To tilt a camera head and hold it still without power, a steel worm drives a wheel on the tilt shaft. The worm has one right-hand thread, a lead of 3.15 mm and a pitch diameter of 14 mm, and crosses the shaft at a distance of 32.1 mm. Measured from the worm's axis along the shaft, a shoulder stands 5 mm to one side. To the other side the shaft is 27.96 mm in diameter, with a flat, 13 mm from its centre, between 8 and 18 mm. A 4 x 2 mm magnet rides 18 mm from the shaft's centre, on the end away from the shoulder. On that side a fixed circuit board, with a hole of 34 mm round the shaft, stands 22 mm from the worm's axis. The torque is 4 N m, 8 at the peak, at 40° a second. The housing is sealed, and 50 heads are built a year.

A lead of 3.15 mm means module 1. The distance of 32.1 mm, less the worm's 7, then leaves room for 50 teeth with about 0.04 mm of play. The teeth are hobbed at 4.1°, the worm's lead angle, which is shallow enough to lock.

Phosphor bronze slides well on steel and wears before the worm does. The rim is 10 mm wide. At 8 N m a tooth carries 320 N, which bends it with about 320 / (10 × 0.41) = 78 MPa.

The rim is centred on the worm, so its side rests on the shaft's shoulder. On the rim's other side a 44 mm hub runs on to 21 mm, which keeps it 1 mm clear of the circuit board. Its wall of 8 mm takes an M5 x 8 set screw, which bears on the shaft's flat at 13 mm. A pocket in the hub's end takes the magnet.

CAD program (CadQuery, mm):

```python
"""Worm wheel."""

import math
import cadquery as cq


def sin(degrees):
    return math.sin(math.radians(degrees))


def cos(degrees):
    return math.cos(math.radians(degrees))


def tan(degrees):
    return math.tan(math.radians(degrees))


def polar(radius, degrees):
    return radius * cos(degrees), radius * sin(degrees)


MAGNET_HOLE = (4.1, 2)
BACKLASH = 0.06
SHAFT_D = 28
WHEEL_TEETH = 50
WORM_D = 14
WORM_ANGLE = math.degrees(math.asin(1 / WORM_D))
WORM_WHEEL_T, WORM_HUB_D, WORM_HUB_L, SET_SCREW_X, MAGNET_R = 10, 44, 21, 13, 18


def bore(d, low, high, edge=0.5):
    """Inside contour of a through bore with a lead-in at each end."""
    return [(d / 2 + edge, low), (d / 2, low + edge), (d / 2, high - edge), (d / 2 + edge, high)]


def gear_outline(workplane, module, teeth, helix=0):
    """Involute teeth of 20 degrees, one of them on +x."""
    pitch = module * teeth / 2 / cos(helix)
    base, foot, tip = pitch * cos(20), pitch - 1.25 * module, pitch + module
    middle_r = (foot + tip) / 2

    def half_angle(radius):
        slope = math.acos(base / radius)
        return math.degrees(math.pi / 2 / teeth - BACKLASH / 2 / pitch + tan(20) - math.radians(20) - math.tan(slope) + slope)

    outline = workplane.moveTo(*polar(foot, -half_angle(foot)))
    for k in range(teeth):
        middle = 360 * k / teeth
        if k > 0:
            outline = outline.lineTo(*polar(foot, middle - half_angle(foot)))
        outline = (
            outline
            .threePointArc(polar(middle_r, middle - half_angle(middle_r)), polar(tip, middle - half_angle(tip)))
            .lineTo(*polar(tip, middle + half_angle(tip)))
            .threePointArc(polar(middle_r, middle + half_angle(middle_r)), polar(foot, middle + half_angle(foot)))
        )
    return outline.close()


WORM_WHEEL_R = WHEEL_TEETH / 2 / cos(WORM_ANGLE) + 1

twist = math.degrees(WORM_WHEEL_T * tan(WORM_ANGLE) / (WORM_WHEEL_R - 1))
start = cq.Workplane("XY", origin=(0, 0, -WORM_WHEEL_T / 2)).transformed(rotate=(0, 0, -twist / 2))
wheel = gear_outline(start, 1, WHEEL_TEETH, WORM_ANGLE).twistExtrude(WORM_WHEEL_T, twist)

hub = (
    cq.Workplane("XY", origin=(0, 0, WORM_WHEEL_T / 2))
    .circle(WORM_HUB_D / 2)
    .extrude(WORM_HUB_L - WORM_WHEEL_T / 2)
    .faces(">Z").edges().chamfer(0.4)
)
shaft = (
    cq.Workplane("XZ")
    .polyline([(0, -WORM_WHEEL_T / 2), *bore(SHAFT_D, -WORM_WHEEL_T / 2, WORM_HUB_L), (0, WORM_HUB_L)])
    .close()
    .revolve(360, (0, 0, 0), (0, 1, 0))
)
set_screw = cq.Workplane("YZ", origin=(0, 0, SET_SCREW_X)).circle(5 / 2).extrude(WORM_HUB_D)
magnet = (
    cq.Workplane("XY", origin=(-MAGNET_R, 0, WORM_HUB_L))
    .circle(MAGNET_HOLE[0] / 2)
    .extrude(-MAGNET_HOLE[1])
)

result = wheel.union(hub).cut(shaft).cut(set_screw).cut(magnet)
```
